A tiny solar motor must pass its torque to the first gear of a toy's drive. Distances run along the shaft from the gearbox wall, away from the motor.

- Shaft: 2 mm, knurled, ending at 4.7 mm. The motor's pilot ends at 0.
- Mating gear: PA6, 46 teeth, module 0.5, 20° pressure angle, profile shift -0.3, tip diameter 23.85 mm. Its teeth lie between 1.15 and 3.65 mm, and it can float about 0.2 mm each way.
- Centre distance: 14.55 mm, including 0.05 mm of play.
- Speed 1,800 rpm. Torque 0.4 mN m, and 0.6 at stall.
- The maker fits it; it must not slip.
- It runs with little grease, near children, so it should be quiet.

Yearly need: 100,000.

The centre distance and the mating gear call for 12 teeth. Unshifted, so few teeth would be undercut at 20°, so a shift of +0.3 is needed, which also matches the mate's -0.3. The root is cut deep enough for the mate's long teeth to clear by 0.25 mm.

Loads are tiny: 0.6 mN m at a 3 mm pitch radius is 0.2 N. Wear and noise matter more. Acetal slides well and makes an unlike pair with the nylon gear. It is injection moulded.

The bore is 1.94 mm on the 2 mm knurled shaft, with a lead-in at both ends. About 1.4 mm of plastic remains between bore and tooth root to hold the press fit. The pinion runs from 0.8 to 4.7 mm. It therefore covers the mating teeth with their float, stays off the motor's pilot and ends flush with the shaft, so the press needs no depth gauge.

The model, in CadQuery:

```python
"""Motor pinion. Z = 0 is the gearbox wall and Z runs toward the motor, so the brief's distances are negative here."""

from math import acos, cos, pi, radians, sin, tan
import cadquery as cq

lead_in = 0.3
motor_pilot = 1.3
motor_shaft = 6
module = 0.5
pressure_angle = 20
shift = 0.3
backlash = 0.04
long_tooth = 0.15  # more addendum on the large gears keeps the contact ratio over 1 when the seats are slack
dedendum = 1.4  # the small gears' roots are deeper by long_tooth, so that every tip clears by 0.25
pinion_teeth = 12
pinion_bore = 1.94  # pressed on the motor's knurled shaft of 2
pinion_top = -0.8


def turned(profile):
    """A round feature about a vertical axis, from (diameter, z) pairs."""
    points = [(0, profile[0][1]), *[(d / 2, z) for d, z in profile], (0, profile[-1][1])]
    return cq.Workplane("XZ").polyline(points).close().revolve(360, (0, 0, 0), (0, 1, 0))


def bore(d, low, high):
    """A through hole with a lead-in at both mouths."""
    return turned([(d + 2 * lead_in, low), (d, low + lead_in), (d, high - lead_in), (d + 2 * lead_in, high)])


def root_radius(teeth, shifted):
    return module * (teeth / 2 - dedendum + shifted - (long_tooth if shifted > 0 else 0))


def gear_outline(teeth, shifted, z):
    """Involute teeth at height z, with a tooth on +X."""
    alpha = radians(pressure_angle)
    pitch = module * teeth / 2
    base, root, tip = pitch * cos(alpha), root_radius(teeth, shifted), pitch + module * (1 + shifted + (long_tooth if shifted < 0 else 0))
    involute = lambda r: tan(acos(base / r)) - acos(base / r)
    half = lambda r: (module * (pi / 2 + 2 * shifted * tan(alpha)) - backlash) / (2 * pitch) + involute(pitch) - involute(max(r, base))
    start = max(base, root)
    flank = start + 0.4 * (tip - start)
    polar = lambda r, a: (r * cos(a), r * sin(a))
    step = 2 * pi / teeth
    outline = cq.Workplane("XY", origin=(0, 0, z)).moveTo(*polar(root, -half(root)))
    for k in range(teeth):
        middle = k * step
        if root < base:
            outline = outline.lineTo(*polar(base, middle - half(base)))
        outline = (
            outline
            .threePointArc(polar(flank, middle - half(flank)), polar(tip, middle - half(tip)))
            .threePointArc(polar(tip, middle), polar(tip, middle + half(tip)))
            .threePointArc(polar(flank, middle + half(flank)), polar(start, middle + half(start)))
        )
        if root < base:
            outline = outline.lineTo(*polar(root, middle + half(root)))
        outline = outline.threePointArc(polar(root, middle + step / 2), polar(root, middle + step - half(root)))
    return outline.close()


low, high = motor_pilot - motor_shaft, pinion_top
result = (
    gear_outline(pinion_teeth, shift, low)
    .extrude(high - low)
    .cut(bore(pinion_bore, low, high))
)
```
